- Hangs behind a shear's outlet and keeps hands out. Stock coming through lifts it, and it must fall shut by itself.
- Datum: the axis of a 10 mm rod, 22 mm behind the frame's rear face.
- Lugs on the rod leave 275 mm between them, with a 2 mm washer at each side.
- The openings to cover reach from 10 to 287 mm below the axis.
- Long bars come out at any height and push the flap up past level.
- Load: its own weight and the rub of sharp cut ends.
- Two flaps hang side by side on each machine, so 600 a year.

The flap has to be light enough for stock to lift, yet stiff. Folded 2 mm DC01 sheet gives that at about 1.6 kg. The face is 270.5 mm wide, which leaves 0.5 mm between the washers, and hangs to 290 mm below the rod, past the lowest opening.

Side flanges 40 mm deep close the gap to the frame, stiffen the sheet and carry the 10.5 mm rod holes. The face stands 18 mm outside the rod.

Above the rod the sheet ends after 15 mm, and the flanges are cut away toward the frame. The flap can then swing about 120 degrees before its top edge touches. At the bottom the flanges are cut at a slant, so that stock slides under them and doesn't catch.

Laser cutting and two folds need no dedicated tool.

The model, in OpenSCAD:

```openscad
// Outlet flap. Keeps hands from the blades: the stock lifts it, and it falls shut on its flanges.

$fn = 96;

WASHER_T = 2;
SHEET_T = 2;
BEND_R = 2;
FLAP_PITCH = 290;  // from flap to flap
FLAP_OUT = 22;     // from the rear plate to the rod
FLAP_FACE = 18;    // from the rod to the face
FLAP_PLAY = 0.5;
FLAP_ROD_D = 10;
FLAP_LUG_T = 15;

half = (FLAP_PITCH - FLAP_LUG_T - FLAP_PLAY) / 2 - WASHER_T;
top = 15;    // from the rod to the top edge
drop = 290;  // from the rod to the lower edge
eps = 0.1;

// Extrudes an outline in y and z across the whole flap.
module along_x(corners) {
    rotate([90, 0, 90])
        linear_extrude(2 * half + 2 * eps, center = true)
            polygon(corners);
}

// A trough in x and y with corners of radius r about the bend centres, open at y = end.
module trough(r, end) {
    bend_x = half - SHEET_T - BEND_R;
    bend_y = SHEET_T + BEND_R - FLAP_FACE;
    hull() {
        for (side = [-1, 1])
            translate([side * bend_x, bend_y])
                circle(r);
        translate([-bend_x - r, bend_y])
            square([2 * (bend_x + r), end - bend_y]);
    }
}

// The face with a flange folded back on either side.
module folded() {
    translate([0, 0, -drop])
        linear_extrude(drop + top)
            difference() {
                trough(BEND_R + SHEET_T, FLAP_OUT);
                trough(BEND_R, FLAP_OUT + eps);
            }
}

difference() {
    folded();

    // room to swing
    along_x([
        [SHEET_T + BEND_R - FLAP_FACE, top],
        [FLAP_ROD_D, FLAP_ROD_D + 3],
        [FLAP_OUT, -15],
        [FLAP_OUT + eps, -15],
        [FLAP_OUT + eps, top + eps],
        [SHEET_T + BEND_R - FLAP_FACE, top + eps]
    ]);

    // rides on the stock
    along_x([
        [0, -drop],
        [0, -drop - eps],
        [FLAP_OUT + eps, -drop - eps],
        [FLAP_OUT + eps, 15 - drop],
        [FLAP_OUT, 15 - drop]
    ]);

    // rod
    rotate([0, 90, 0])
        cylinder(d = FLAP_ROD_D + FLAP_PLAY, h = 2 * half + 2 * eps, center = true);
}
```
